- Pressure wall round a vertical scroll compressor and its motor. It also holds their parts in line: the motor's air gap is 0.4 mm.
- Datum: lower end, z up; angles anticlockwise from +x, seen from above.
- Inside, gripped without screws: bearing plate 160.16 x 8, top at z 63; stator 159.16 x 90, top at 187; main frame 160.16 x 30, underside at 264.
- End caps: spigots 159.9 x 10, shoulders at z 0 and 327.
- Foot: ring of 170.2 bore at z 0 to 5.
- Pipe bosses: spigots 17.9, at 90°, z 25 and 232.
- Sight glass boss: spigot 24.9, at 0°, z 37. Oil pipe: 8 mm, at 45°, z 37.
- Terminal ring: 43.9 outside, inner face 81 from the axis, at 0°, z 237. A 37 mm flange passes through from within.
- Oil baffle: welded inside over the upper pipe port, at 90°, z 218 to 250; it reaches in to 60 from the axis.
- Terminal's sheet hood: 60 wide, welded outside, at 0°, z 209 to 265.
- Helium and oil at 20 bar, 85 °C; 35 bar test without set.
- Yearly: 300.

Three seats in one line matter most here, because the rotor runs with only 0.4 mm of air. I start from seamless P355 tube, 170 × 8, rough bore it and drill the ports. Foot, bosses, terminal ring, baffle and hood are then welded on, and only afterwards are all three seats finished in one set-up, so that weld distortion is cut away.

The bores step so that each part meets a shoulder. The stator's 159 mm seat lies above the bearing plate's 160 mm seat, through which the stator passes freely from below. The frame enters from above.

At the 160 mm seats 5 mm of wall is left. The test gives 3.5 × 160 / 10 = 56 MPa. The shrink fit stresses it more: 0.16 / 160 × 210,000 = 210 MPa at most. S235 would have little margin, P355 has enough.

The terminal's ring needs a flat bed, so a 44 mm spot face is cut 4 mm deep, with a 39 mm hole for the flange.

The part in build123d (millimetres):

```python
"""Capsule shell."""

import math
from build123d import *

BASE_Z = 73
PEEP_Z = 150
SHELL_D = 170
SHELL_BORE = 157
SEAT_D = 160
MOUNT_H = 40
SHELL_Z, SHELL_TOP = BASE_Z + MOUNT_H, 440
DISCHARGE_Z = 345
SUMP_Z = 138
TERMINAL_Z = 350
BOSS_HOLE = 18
GLASS_HOLE = 25
TERMINAL_HOLE = 39
TERMINAL_BOSS = 44
TERMINAL_SUNK = 4
LOWER_PLATE_Z = 168
LOWER_PLATE_T = 8
STACK_Z = 210
STACK_H = 90
STATOR_D = 159
FRAME_SEAT_Z = 377
FILL_ANGLE, FILL_D = 45, 8
BRAZE_PLAY = 0.1


def polar(r, angle, about=(0, 0)):
    return about[0] + r * math.cos(math.radians(angle)), about[1] + r * math.sin(math.radians(angle))


def facing(point, normal):
    """The plane through a point whose z is the normal; on an upright face its y points up."""
    normal = Vector(normal)
    return Plane(point, x_dir=Vector(0, 0, 1).cross(normal) if abs(normal.Z) < 0.5 else (1, 0, 0), z_dir=normal)


def turned(*points, mode=Mode.ADD):
    """Revolves an outline of (diameter, z) about z."""
    with BuildSketch(Plane.XZ) as outline:
        Polygon(*[(d / 2, z) for d, z in points], align=None)
    revolve(outline.sketch, Axis.Z, mode=mode)


def disc(d, z0, z1, places=((0, 0),), plane=Plane.XY, mode=Mode.ADD):
    """Cylinders square to the plane, from z0 to z1."""
    with BuildSketch(plane.offset(z0)) as circles:
        with Locations(*places):
            Circle(d / 2)
    extrude(circles.sketch, amount=z1 - z0, dir=plane.z_dir, mode=mode)


def bore(d, z0, z1, places=((0, 0),), plane=Plane.XY):
    disc(d, z0, z1, places, plane, Mode.SUBTRACT)


def radial(angle, z):
    """The plane that looks outward from the z axis at that angle and height."""
    return facing((0, 0, z), (*polar(1, angle), 0))


SHELL_H = SHELL_TOP - SHELL_Z
SHELL_STEPS = [z - SHELL_Z for z in (LOWER_PLATE_Z + LOWER_PLATE_T, STACK_Z + STACK_H, FRAME_SEAT_Z)]  # shoulders for bearing plate, stator and frame
SHELL_LOW_BORE = [(SEAT_D + 1, 0), (SEAT_D, 2), (SEAT_D, SHELL_STEPS[0]), (STATOR_D, SHELL_STEPS[0]), (STATOR_D, SHELL_STEPS[1]), (SHELL_BORE, SHELL_STEPS[1])]
SHELL_HIGH_BORE = [(SEAT_D + 1, SHELL_H), (SEAT_D, SHELL_H - 2), (SEAT_D, SHELL_STEPS[2]), (SHELL_BORE, SHELL_STEPS[2])]
SHELL_PORTS = [(BOSS_HOLE, 90, DISCHARGE_Z), (BOSS_HOLE, 90, SUMP_Z), (GLASS_HOLE, 0, PEEP_Z), (FILL_D + BRAZE_PLAY, FILL_ANGLE, PEEP_Z)]

with BuildPart() as shell:
    turned((SHELL_D, SHELL_H), (SHELL_D, 0), *SHELL_LOW_BORE, *reversed(SHELL_HIGH_BORE))
    for d, angle, z in SHELL_PORTS:
        bore(d, 0, SHELL_D, plane=radial(angle, z - SHELL_Z))
    for d, floor in ((TERMINAL_HOLE, 0), (TERMINAL_BOSS, SHELL_D / 2 - TERMINAL_SUNK)):
        bore(d, floor, SHELL_D, plane=radial(0, TERMINAL_Z - SHELL_Z))

result = shell.part
```
